The left wing of a small toy horse, 100,000 a year. It does not move, but it sticks out where hands and floors will find it.

- Seat on the horse's flank: a flat round face in a recess 7.8 mm across, with a slot 3.5 mm long (fore and aft), 2.3 mm high and 3 mm deep. Adhesive is allowed.
- Stance: half open, leaning outward by roughly 20 degrees as it rises.
- Look: pale yellow, three distinct feathers, seen mainly from outside.
- The toy is dropped from 850 mm in any attitude, and a child may fall on it. The wing must not snap off or present a stiff point.

A stiff wing would either break in the drop or prod the child who falls on it. Soft PVC bends out of the way and comes back, and it can be moulded in the final colour.

The blade is 2 mm thick, measured across the toy, and rises about 28 mm. It leans out by 0.4 mm per millimetre of height, 22 degrees, but its foot stands upright so that it lies along the seat. The mould's parting face follows the back of the blade, so the lean needs no slide.

Its outline is lobed into three rounded feather tips. Each feather also stands about 1 mm proud on the outer face, which stiffens the blade a little.

The root is a 7 mm round pad that drops into the recess. A key of 3.4 x 2.2 mm, 2.8 mm deep, enters the slot behind it; it sets the angle while the adhesive cures and takes twist off the bond.

The part in CadQuery (millimetres):

```python
"""Left wing. A blade that leans outward, with three feathers in relief."""

import math
import cadquery as cq

Y = cq.Vector(0, 1, 0)
Z = cq.Vector(0, 0, 1)
FEATHERS = [[(3.6, 7.5, 1.2), (7.2, 15.5, 2), (9.4, 25.3, 1.9)], [(0.2, 8, 1), (2, 14, 1.6), (2.3, 20.9, 1.6)], [(-2.7, 7.6, 0.9), (-2.5, 12, 1.4), (-2.6, 16.8, 1.3)]]
WING_LEAN, WING_T = 0.4, 2
SEAT_D = 7
KEY = (3.4, 2.2, 3)


def tan(degrees):
    return math.tan(math.radians(degrees))


def running(steps):
    """The distance run at the start and after each step."""
    run = [0]
    for step in steps:
        run.append(run[-1] + step)
    return run


def step_at(run, s):
    """The index of the step that holds the distance s."""
    return min(sum(r <= s for r in run), len(run) - 1) - 1


def section(row, lift):
    """A superelliptic arch over one row, leaning in by the draft; closed by a line."""
    x0, z0, x1, z1, height = row
    middle, half = cq.Vector(x0 + x1, 0, z0 + z1) * 0.5, cq.Vector(x0 - x1, 0, z0 - z1) * 0.5
    width, fine = half.Length, []
    lean = min(tan(2) * height / width, 0.5)
    power = 2 / 2.2
    for k in range(201):
        cos, sin = math.cos(math.radians(k * 0.9)), math.sin(math.radians(k * 0.9))
        rise = abs(sin) ** power if 0 < k < 200 else 0
        fine.append((width * math.copysign(abs(cos) ** power, cos) * (1 - lean * rise), height * rise))
    run = running(map(math.dist, fine, fine[1:]))
    arch = [fine[0]]
    for k in range(1, 14):
        s = run[-1] * k / 14
        i = step_at(run, s)
        t = (s - run[i]) / (run[i + 1] - run[i])
        arch.append([a + (b - a) * t for a, b in zip(fine[i], fine[i + 1])])
    arch.append(fine[-1])
    points = []
    for u, v in arch:
        p = middle + half * (u / width)
        points.append(p + Y * (lift(p.x, p.z) + v))
    ways = [(Y * (way * height) - half * lean).normalized() * (run[-1] / 14) for way in (1, -1)]
    curve = cq.Edge.makeSpline(points, tangents=ways, parameters=list(range(15)), scale=False)
    return cq.Wire.assembleEdges([curve, cq.Edge.makeLine(points[-1], points[0])])


def even(rows, count):
    """Rows at even steps, on curves that pass through the given ones and never overshoot them."""
    steps = [math.dist(a, b) for a, b in zip(rows, rows[1:])]
    rates = [[(v - u) / h for u, v in zip(a, b)] for a, b, h in zip(rows, rows[1:], steps)]
    slopes = [rates[0], *([2 * p * q / (p + q) if p * q > 0 else 0 for p, q in zip(a, b)] for a, b in zip(rates, rates[1:])), rates[-1]]
    run, out = running(steps), []
    for i in range(count):
        s = run[-1] * i / (count - 1)
        k = step_at(run, s)
        t, h = (s - run[k]) / steps[k], steps[k]
        out.append([(1 + 2 * t) * (1 - t) ** 2 * a + t * (1 - t) ** 2 * h * p + t * t * (3 - 2 * t) * b + t * t * (t - 1) * h * q
                    for a, b, p, q in zip(rows[k], rows[k + 1], slopes[k], slopes[k + 1])])
    return out


def capped(row, inner, depth):
    """Rows that run on past an end row, away from its neighbour, closing as a dome."""
    middle, half = cq.Vector(row[0] + row[2], row[1] + row[3]) * 0.5, cq.Vector(row[0] - row[2], row[1] - row[3]) * 0.5
    out = half.cross(Z).normalized()
    out = out * math.copysign(depth, out.dot(middle - cq.Vector(inner[0] + inner[2], inner[1] + inner[3]) * 0.5))
    rows = []
    for f in (0.95, 0.85, 0.7, 0.55, 0.4, 0.25, 0.12):
        centre = middle + out * math.sqrt(1 - f * f)
        a, b = centre + half * f, centre - half * f
        rows.append([a.x, a.y, b.x, b.y, row[4] * f])
    return rows


def leaf(path, height, y=0, lean=0):
    """A lock, feather or fold in relief along a path of (x, z, half width), with round ends; its foot lies at y + lean * z."""
    rows, widest = [], max(p[2] for p in path)
    for (x, z, half), before, after in zip(path, path[:1] + path, path[1:] + path[-1:]):
        across = cq.Vector(after[1] - before[1], before[0] - after[0]).normalized() * half
        rows.append((x + across.x, z + across.y, x - across.x, z - across.y, height * (0.5 + 0.5 * half / widest)))
    rows = even(rows, 14)
    first = capped(rows[0], rows[1], path[0][2])
    last = capped(rows[-1], rows[-2], path[-1][2])
    rows = even(first[::-1] + rows + last, 14)
    return cq.Solid.makeLoft([section(r, lambda x, z: y + lean * z) for r in rows])


foot = -WING_LEAN * SEAT_D / 2
blade = [(0.3, 0), (0.3, (0.3 - foot) / WING_LEAN), (foot + 32 * WING_LEAN, 32), (foot + 32 * WING_LEAN + WING_T, 32), (0.3 + WING_T, (0.3 - foot) / WING_LEAN), (0.3 + WING_T, 0)]

wing = (
    cq.Workplane("XZ", origin=(0, -5, 0))
    .moveTo(-2.8, 1.5)
    .lineTo(2.8, 1.5)
    .threePointArc((9.5, 12), (12.3, 24.5))
    .threePointArc((10, 28.5), (6.6, 25.5))
    .lineTo(5.1, 18.5)
    .lineTo(4.6, 21.3)
    .threePointArc((2.3, 23.4), (0.1, 21.2))
    .lineTo(-0.3, 15.5)
    .lineTo(-0.7, 17.4)
    .threePointArc((-2.7, 19), (-4.7, 17))
    .lineTo(-4.6, 6)
    .close()
    .extrude(-25)
    .intersect(cq.Workplane("YZ", origin=(-10, 0, 0)).polyline(blade).close().extrude(30))
)

# The round root of the wing, with the key that is bonded into the horse
root = cq.Solid.makeCone(SEAT_D / 2, SEAT_D / 2 - 2.6 * tan(1.5), 2.6, cq.Vector(0, 0, 0), Y)
key = cq.Workplane("XZ").rect(KEY[0], KEY[1]).extrude(KEY[2] - 0.2)
wing = wing.union(cq.Workplane(obj=root)).union(key)

for feather in FEATHERS:
    wing = wing.union(cq.Workplane(obj=leaf(feather, 1.4, foot + WING_T - 0.4, lean=WING_LEAN)))

result = wing
```
